This cap closes one end of a 45 mm toy cube and carries a face that mates with its own copy at every quarter turn; 30,000 a year. From the cube's middle, with the skin at z=22.5 mm: the walls end at z=17, with lips to z=18.5 lying 19.8–20.9 mm off the axis, and 3 mm seats at x,y=±19.2 (an M2 insert at 19.2, −19.2); four 3.5 x 5 mm magnets with two 0.9 mm grooves stand at radius 12.5, 22.5° off the axes, 2.6 mm proud, in 45° lobes 1.4 mm high; on their backs lie a 0.6 mm ring and 0.8 mm board, holed for 1.6 mm pegs at radius 12.6, 17° either side of each magnet, and at x=−3; a 12.6 mm sprung contact, in four tabs with 2.6 mm gaps in line with the magnets, and a 1.6 mm pin pass through. One magnet may take 540 N, and a corner a 90 N pull.

The magnets decide the process: they are laid in a straight-pull mould and PC is shot round them. It fills both grooves, and shears over π × 3.5 × 1.8 = 19.8 mm², about 790 N at 40 MPa, against the 540 N blow. The melt, near 300 °C, would weaken magnetised neodymium, which in ordinary grades stands about 80 °C; so the magnets go in unmagnetised, and are magnetised in the cap before its steel ring goes on.

Four lobes and four pockets alternate, so the face fits its copy at each quarter turn. Eight pegs go through ring and board and are staked to 2.6 mm heads; a ninth, off centre, clocks the board.

The skirt is 1.5 mm thick, and ribs inside it trap the walls' lips. One corner takes the M2 screw. The others have tapered pins whose three crush ribs measure 3.2 mm across in the 3 mm seats. At an estimated 55 N a pin, still to be tested, the corner opposite the screw holds 55 + 2 × 27.5 = 110 N. Two notches in the rim, 3.6 x 0.7 mm, let a blade lift the cap.

The part in FreeCAD (millimetres):

```python
"""Back cap."""

import math
import FreeCAD as App
import Part
from FreeCAD import Vector

FACE = 22.5
EDGE_R = 4
WALL = 1.5
SEAM = 17
CORNER = 19.2  # axis of the edge tubes, pins and case screws
INSIDE = FACE - WALL
DRAFT = 1
PLAY = 0.05
FIT = 0.1  # play a side where mouldings slide together
LEAD = 0.3  # lead-in chamfers
LIP_END = 18.5
LIP_UNDER = 19.8
PIN_D, PIN_TIP_D, PIN_L = 2.9, 2.3, 6
PIN_FOOT = 1.65  # its corner block
CRUSH_RIBS, CRUSH_D, CRUSH_L, CRUSH_LEAD = 3, 3.2, 3.4, 1.2  # V ribs, 0.2 over the seat: only their edges give
PRY_OFF, PRY_W, PRY_H = 13, 3.6, 0.7  # two notches in the rim at -x take a 3 mm blade
BRACE_OFF, BRACE_TIP, BRACE_FOOT = 18.3, 13, 18.6  # two ribs tie each pin's block to the cap's face
RIB_T, RIB_DRAFT, RIB_PITCH, RIB_IN, RIB_TIP, MID_RIB_IN = 1.15, 0.6, 8, 18.6, 16.3, 17.5
CASE_BOSS_R, CASE_SINK_D, CASE_SEAT, CASE_HOLE_D = 3.5, 4.8, 18.8, 2.3
LOBE_TURN, LOBE_SPAN = 22.5, 45
LOBE_IN, LOBE_OUT, LOBE_H = 6.8, 15.2, 1.4
LOBE_GAP, FLANK, SLOPE = 0.12, 10, 18  # half the gap to the neighbour's lobe; lean of flanks and rim
LOBE_CORNER_R, LOBE_EDGE_R = 0.8, 0.3
MOAT_R, MOAT_FLOOR_R, MOAT_DEEP = 3.1, 2.5, 0.4
POCKET_R, STEP_R, STEP_DEEP = 15.4, 10.4, 1.3
MAGNET_R, MAGNET_D, MAGNET_PROUD = 12.5, 3.5, 2.6
MAGNET_L = 5
GROOVE_D, GROOVE_W, GROOVE_ZS = 2.6, 0.9, (0.5, 2)  # the shell is moulded into these, and so takes every push and pull on a magnet
RING_SEAT = FACE + MAGNET_PROUD - MAGNET_L  # the ring lies on the magnets' backs
PAD = RING_SEAT + PLAY  # the shell's back stays clear of it
PAD_R = 16
HUB_R, SLOT_R, SLOT_SPAN = 4.3, 6.6, 72
SLOT_LEAD, SPOKE_RELIEF = 0.4, 1  # room for the foot of the crown, the sprung contact, and for its wall between the tabs
DIMPLE_R, DIMPLE_FLOOR_R, DIMPLE_DEEP = 2, 1.2, 0.9
RING_T = 0.6
CROWN_R = 6.3
POGO_D = 1.6
BOARD_T = 0.8
BOARD_OUT = RING_SEAT - RING_T
BOARD_IN = BOARD_OUT - BOARD_T
PEG_R = 12.6
PEG_OFF = 17
PEG_D = 1.6
KEY_R, BACK_TURN = 3, -90  # a peg clocks the board; the turn puts it at x=-3
STAKE_SPREAD, STAKE_H = 1.6, 0.6


def tan(degrees):
    return math.tan(math.radians(degrees))


def polar(radius, degrees):
    return radius * math.cos(math.radians(degrees)), radius * math.sin(math.radians(degrees))


RING_PEGS = [polar(PEG_R, LOBE_TURN + 90 * k + off) for k in range(4) for off in (-PEG_OFF, PEG_OFF)]
MAGNETS = [polar(MAGNET_R, LOBE_TURN + 90 * k) for k in range(4)]


def pegs(turn=0):
    return [*RING_PEGS, polar(KEY_R, turn - 90)]


def around(shape, count, start=0, step=90):
    """Copies of a shape, turned about z."""
    return [shape.rotated(Vector(0, 0, 0), Vector(0, 0, 1), start + step * k) for k in range(count)]


def polygon(points):
    return Part.makePolygon([*points, points[0]])


def turned(*points, arc=360):
    """A solid of revolution about z through (radius, z) points, centred on +x."""
    profile = Part.Face(polygon([Vector(r, 0, z) for r, z in points]))
    solid = profile.revolve(Vector(0, 0, 0), Vector(0, 0, 1), arc)
    if arc < 360:
        solid = solid.rotated(Vector(0, 0, 0), Vector(0, 0, 1), -arc / 2)
    return solid


def rectangle(x0, x1, y0, y1, z, radius=0):
    if not radius:
        return polygon([Vector(x0, y0, z), Vector(x1, y0, z), Vector(x1, y1, z), Vector(x0, y1, z)])
    corners = []
    for x, y, start in ((x1 - radius, y1 - radius, 0), (x0 + radius, y1 - radius, 90),
                        (x0 + radius, y0 + radius, 180), (x1 - radius, y0 + radius, 270)):
        corners.append([Vector(x, y, z) + Vector(*polar(radius, start + a), 0) for a in (0, 45, 90)])
    edges = []
    for corner, following in zip(corners, corners[1:] + corners[:1]):
        edges += [Part.Arc(*corner).toShape(), Part.makeLine(corner[2], following[0])]
    return Part.Wire(edges)


def drafted(x0, x1, y0, y1, z0, z1, angle=DRAFT, radius=0):
    """A block that has these sizes at z0 and narrows toward z1."""
    d = abs(z1 - z0) * tan(angle)
    base = rectangle(x0, x1, y0, y1, z0, radius)
    end = rectangle(x0 + d, x1 - d, y0 + d, y1 - d, z1, radius - d if radius else 0)
    return Part.makeLoft([base, end], True, True)


def lobe_wedge():
    """The room between one lobe's two leaning flanks, centred on +x."""
    foot, reach = PAD - 1, 2 * FACE
    height = MAGNET_PROUD + LOBE_H + 2
    half = math.sin(math.radians(LOBE_SPAN / 2))
    tip = (LOBE_GAP + (foot - FACE) * tan(FLANK)) / half
    plans = []
    for z, d in ((foot, 0), (foot + height, height * tan(FLANK))):
        near, far = tip + d / half, tip + reach - d
        y = (far - near) * tan(LOBE_SPAN / 2)
        plans.append(polygon([Vector(near, 0, z), Vector(far, -y, z), Vector(far, y, z)]))
    return Part.makeLoft(plans, True, True)


def lobe():
    top = FACE + LOBE_H
    part = turned((LOBE_IN, FACE), (LOBE_OUT, FACE), (LOBE_OUT - LOBE_H * tan(SLOPE), top), (LOBE_IN + LOBE_H * tan(FLANK), top), arc=90)
    part = part.common(lobe_wedge()).removeSplitter()
    part = part.makeFillet(LOBE_CORNER_R, [e for e in part.Edges if FACE + 0.1 < e.CenterOfMass.z < top - 0.1])
    part = part.makeFillet(LOBE_EDGE_R, [e for e in part.Edges if e.CenterOfMass.z > top - 0.001])
    return part.cut(Part.makeCone(MOAT_FLOOR_R, 2 * MOAT_R - MOAT_FLOOR_R, 2 * MOAT_DEEP, Vector(MAGNET_R, 0, top - MOAT_DEEP)))


def pocket():
    """Takes the neighbour's lobe; its outer part is open down to the ground ring."""
    step, rim = FACE - STEP_DEEP, POCKET_R - (FACE - PAD) * tan(SLOPE)
    part = turned((SLOT_R - 1, FACE), (SLOT_R - 1, step), (STEP_R, step), (STEP_R + 0.1, PAD), (rim, PAD), (POCKET_R, FACE), arc=2 * LOBE_SPAN)
    part = part.cut(around(lobe_wedge(), 2, -LOBE_SPAN, 2 * LOBE_SPAN)).removeSplitter()
    return part.makeFillet(LOBE_CORNER_R / 2, [e for e in part.Edges if PAD + 0.1 < e.CenterOfMass.z < FACE - 0.1 and e.CenterOfMass.x > STEP_R])


def crown_room():
    """Cut into the pad's back: a lead-in all round, and a relief under each spoke."""
    inner, outer = CROWN_R - 2 * SLOT_LEAD, SLOT_R - PLAY
    room = turned((inner, PAD), (SLOT_R + SLOT_LEAD, PAD), (outer, PAD + SLOT_LEAD + PLAY), (inner + FIT, PAD + SLOT_LEAD + PLAY))
    relief = turned((inner + FIT, PAD), (outer - PLAY / 2, PAD), (outer - PLAY, PAD + SPOKE_RELIEF), (inner + 2 * FIT, PAD + SPOKE_RELIEF), arc=96 - SLOT_SPAN)
    return room.multiFuse(around(relief, 4, LOBE_TURN)).removeSplitter()


def peg(end):
    """Its root is flared and its end chamfered."""
    r = PEG_D / 2
    return turned((0, PAD), (r + FIT, PAD), (r, PAD - FIT), (r, end + LEAD), (r - LEAD / 2, end), (0, end))


def with_connector(wall, staked, turn=0):
    """The wall with a connecting face on it, moulded round its magnets, and the pegs that hold its ring and board."""
    part = wall.fuse(turned((0, PAD), (PAD_R, PAD), (PAD_R + 0.4, INSIDE), (0, INSIDE))).removeSplitter()
    slot = turned((HUB_R + 0.1, PAD), (SLOT_R, PAD), (SLOT_R + 0.1, FACE), (HUB_R, FACE), arc=SLOT_SPAN)
    part = part.cut(around(pocket(), 4, LOBE_TURN + LOBE_SPAN))
    part = part.cut(around(slot, 4, LOBE_TURN + LOBE_SPAN))
    part = part.cut(crown_room())
    part = part.multiFuse(around(lobe(), 4, LOBE_TURN)).removeSplitter()
    magnet = make_magnet()
    part = part.cut([magnet.translated(Vector(x, y, RING_SEAT)) for x, y in MAGNETS])
    hole, floor = POGO_D / 2 + 2 * FIT, FACE - DIMPLE_DEEP
    part = part.cut(turned((0, PAD), (hole + LEAD, PAD), (hole, PAD + LEAD), (hole, floor), (DIMPLE_FLOOR_R, floor), (DIMPLE_R, FACE), (0, FACE)))
    posts = [peg(BOARD_IN - LEAD).translated(Vector(*pegs(turn)[-1], 0))]
    ring_peg = peg(BOARD_IN - (STAKE_H if staked else STAKE_H * STAKE_SPREAD**2))
    if staked:
        stake = Part.makeCylinder(STAKE_SPREAD * PEG_D / 2, STAKE_H, Vector(0, 0, BOARD_IN - STAKE_H))
        ring_peg = ring_peg.fuse(stake).removeSplitter()
    posts += [ring_peg.translated(Vector(x, y, 0)) for x, y in RING_PEGS]
    return part.multiFuse(posts).removeSplitter()


def dome(inset):
    """The cube's end beyond the seam, inset from its skin."""
    half = FACE - inset
    end = Part.makeBox(2 * half, 2 * half, 2 * half, Vector(-half, -half, -half))
    end = end.makeFillet(EDGE_R - inset, end.Edges)
    return end.common(Part.makeBox(4 * FACE, 4 * FACE, 2 * FACE, Vector(-2 * FACE, -2 * FACE, SEAM)))


def rib(foot):
    """Stands inside the skirt at +x; its finger backs a side's lip."""
    back, root = LIP_UNDER - FIT, INSIDE + WALL / 3
    points = [(foot, root), (RIB_IN, RIB_TIP), (back - LEAD, RIB_TIP), (back, RIB_TIP + LEAD), (back, LIP_END + LEAD),
              (root, LIP_END + LEAD), (root, back), (back, root)]
    outline = Part.Face(polygon([Vector(x, -RIB_T, z) for x, z in points]))
    part = outline.extrude(Vector(0, 2 * RIB_T, 0))
    return part.common(drafted(0, 2 * FACE, -RIB_T / 2, RIB_T / 2, FACE, RIB_TIP - 1, RIB_DRAFT))


def brace():
    """Runs along x from the pin's block at +x, +y, and dies out under the cap's face."""
    root = INSIDE + WALL / 3
    points = [(BRACE_TIP, root), (BRACE_TIP, INSIDE - LEAD), (CORNER - PIN_FOOT, BRACE_FOOT), (CORNER, BRACE_FOOT), (CORNER, root)]
    outline = Part.Face(polygon([Vector(x, BRACE_OFF - RIB_T, z) for x, z in points]))
    part = outline.extrude(Vector(0, 2 * RIB_T, 0))
    return part.common(drafted(0, FACE, BRACE_OFF - RIB_T / 2, BRACE_OFF + RIB_T / 2, FACE, SEAM, RIB_DRAFT))


def pry_notches():
    """In the rim at -y."""
    return Part.makeCompound([drafted(x - PRY_W / 2, x + PRY_W / 2, -FACE - 1, -INSIDE + LEAD, SEAM, SEAM + PRY_H, FLANK)
                              for x in (-PRY_OFF, PRY_OFF)])


def cap_pin():
    """Tapered; it grips its seat with crush ribs."""
    crest, tip, rib_end = CRUSH_D / 2, SEAM - PIN_L, SEAM - CRUSH_L - CRUSH_LEAD
    square = polygon([Vector(0, 0, SEAM), Vector(crest / 2, -crest / 2, SEAM), Vector(crest, 0, SEAM), Vector(crest / 2, crest / 2, SEAM)])
    crush_rib = Part.Face(square).extrude(Vector(0, 0, rib_end - SEAM))
    envelope = turned((0, SEAM), (crest + PLAY, SEAM), (crest + PLAY, SEAM - CRUSH_L), (PIN_TIP_D / 2, rib_end), (0, rib_end))
    pin = turned((0, tip), (PIN_TIP_D / 2, tip), (PIN_D / 2, SEAM), (0, SEAM))
    for ridge in around(crush_rib, CRUSH_RIBS, 45, 360 / CRUSH_RIBS):
        pin = pin.fuse(ridge.common(envelope))
    return pin.removeSplitter()


def cap_blank():
    """Skirt, ribs, three pins and the screw's corner."""
    foot = CORNER - PIN_FOOT
    block = drafted(foot - 0.1, 2 * FACE, foot - 0.1, 2 * FACE, FACE, SEAM - 1, radius=PIN_FOOT)
    room = dome(WALL).cut(around(block, 3))
    room = room.cut(Part.makeCone(CASE_BOSS_R, CASE_BOSS_R + 0.1, FACE - SEAM, Vector(CORNER, -CORNER, SEAM)))
    cap = dome(0).cut(room)
    ribs = around(rib(MID_RIB_IN), 4)
    for y in (-RIB_PITCH, RIB_PITCH):
        ribs += around(rib(RIB_IN - LEAD).translated(Vector(0, y, 0)), 4)
    cap = cap.multiFuse(ribs).removeSplitter()
    braces = around(brace(), 3) + around(brace().mirror(Vector(0, 0, 0), Vector(1, -1, 0)), 3)
    cap = cap.multiFuse(braces).removeSplitter()
    pin = cap_pin()
    pins = [pin.translated(Vector(x, y, 0)) for x, y in ((CORNER, CORNER), (-CORNER, CORNER), (-CORNER, -CORNER))]
    cap = cap.multiFuse(pins).removeSplitter()
    return cap.cut(case_hole().translated(Vector(CORNER, -CORNER, 0)))


def case_hole():
    hole, sink = CASE_HOLE_D / 2, CASE_SINK_D / 2
    return turned((0, SEAM), (hole, SEAM), (hole, CASE_SEAT), (sink, CASE_SEAT), (sink + 0.1, FACE), (0, FACE))


def make_magnet():
    magnet = Part.makeCylinder(MAGNET_D / 2, MAGNET_L)
    magnet = magnet.makeFillet(0.2, [e for e in magnet.Edges if e.CenterOfMass.z > MAGNET_L - 0.001])
    for z in GROOVE_ZS:
        magnet = magnet.cut(turned((GROOVE_D / 2, z), (MAGNET_D, z), (MAGNET_D, z + GROOVE_W), (GROOVE_D / 2, z + GROOVE_W)))
    return magnet


staked = True  # drawn as assembled; for the mould set False, and the pegs stay straight, 1.5 mm past the board

cap = cap_blank().cut(pry_notches().rotated(Vector(0, 0, 0), Vector(0, 0, 1), -90))

result = with_connector(cap, staked, BACK_TURN)
Part.show(result)
```
